- When a ball machine's launch head tilts up, its upper wheel swings under the falling balls. This guard must lead each ball down behind the wheel without touching the tread.
- Datum: the upper wheel's axis. The wheel is 44 wide, 116 mm across at its middle and 124 at its edges; it can be reset 2 either way.
- Head plates: inner faces 78 apart, 5 thick. Each has two 4.5 holes, 53 from the axis measured along a line 50° above the rearward direction, and 4 above and 16 below that line.
- The head tilts 0 to 50°, front up.
- Balls: up to 68.6 mm, falling vertically, striking with about 42 N.
- A cover overhead leaves 75 from the axis.
- Yearly need: 3,000.

The wheel's edges can come to 62 + 2 = 64 from the datum, and the cover leaves 75, so the guard has to be thin and close. I use 2 mm DC01 steel with its inner face 66 from the axis. A ball on its outside is then 66 + 2 - 58 = 10 from the tread's middle.

It has two flats. The back stands plumb at 50° tilt and guides the ball straight down. The ramp leans 30° over the wheel and catches a ball that would land on top of it. At the ramp's root a strike gives 42 x 39 / (70 x 2² / 6) = 35 MPa.

Side flanges, 20 deep, lie against the head plates beside the wheel. Two M4 press studs in each reach through the plates' holes, so the nuts go on from outside. The blank is laser-cut, bent, tumbled for the felt's sake and zinc-plated.

CAD program (CadQuery, mm):

```python
"""Deflector. At high elevation the upper wheel swings under the falling balls. The ramp takes the ball, and the back leads it down behind the wheel, 10 clear of the tread.
The origin lies on the back's inner face: the upper wheel's axis runs along x at y = 0, z = -66. At 50° tilt y points down and z rearward."""

import math
import cadquery as cq

SHEET = 2
BEND_R = 2
BEND = SHEET + BEND_R  # outside radius of the bends
RELIEF = 3
HEAD_X = 39
DEFLECTOR_R, DEFLECTOR_LEAN, DEFLECTOR_RAMP, DEFLECTOR_END, DEFLECTOR_LIP = 66, 30, 39, 25, 20  # ramp and back lie DEFLECTOR_R from the upper wheel's axis
DEFLECTOR_STUD_R = 53
DEFLECTOR_STUD_Y = (-4, 16)
CORNER_R = 3

lean = math.radians(DEFLECTOR_LEAN)
x, knee = HEAD_X - BEND, (BEND_R - DEFLECTOR_R) * math.tan(lean / 2)
lip_end = -BEND_R - DEFLECTOR_LIP

# back and ramp
ramp = (
    cq.Workplane("YZ")
    .moveTo(DEFLECTOR_END, 0)
    .lineTo(DEFLECTOR_END, SHEET)
    .lineTo(knee, SHEET)
    .tangentArcPoint((-BEND * math.sin(lean), BEND * (math.cos(lean) - 1)))
    .polarLine(DEFLECTOR_RAMP, 180 + DEFLECTOR_LEAN)
    .polarLine(SHEET, DEFLECTOR_LEAN - 90)
    .polarLine(DEFLECTOR_RAMP, DEFLECTOR_LEAN)
    .tangentArcPoint((knee, 0), relative=False)
    .close()
    .extrude(x, both=True)
    .faces("<Y")
    .edges("not |X")
    .fillet(CORNER_R)
)

# back and side lips
lips = (
    cq.Workplane("XZ", origin=(0, DEFLECTOR_END, 0))
    .moveTo(-HEAD_X, lip_end)
    .lineTo(-HEAD_X, -BEND_R)
    .tangentArcPoint((-x, SHEET), relative=False)
    .lineTo(x, SHEET)
    .tangentArcPoint((HEAD_X, -BEND_R), relative=False)
    .lineTo(HEAD_X, lip_end)
    .lineTo(HEAD_X - SHEET, lip_end)
    .lineTo(HEAD_X - SHEET, -BEND_R)
    .tangentArcPoint((x, 0), relative=False)
    .lineTo(-x, 0)
    .tangentArcPoint((SHEET - HEAD_X, -BEND_R), relative=False)
    .lineTo(SHEET - HEAD_X, lip_end)
    .close()
    .extrude(DEFLECTOR_END - knee - RELIEF)
    .edges("|X and <Z")
    .fillet(CORNER_R)
)

studs = (
    cq.Workplane("YZ")
    .pushPoints([(y, DEFLECTOR_STUD_R - DEFLECTOR_R) for y in DEFLECTOR_STUD_Y])
    .circle(4 / 2)
    .extrude(HEAD_X + 1, both=True)
)

result = ramp.union(lips).cut(studs)
```
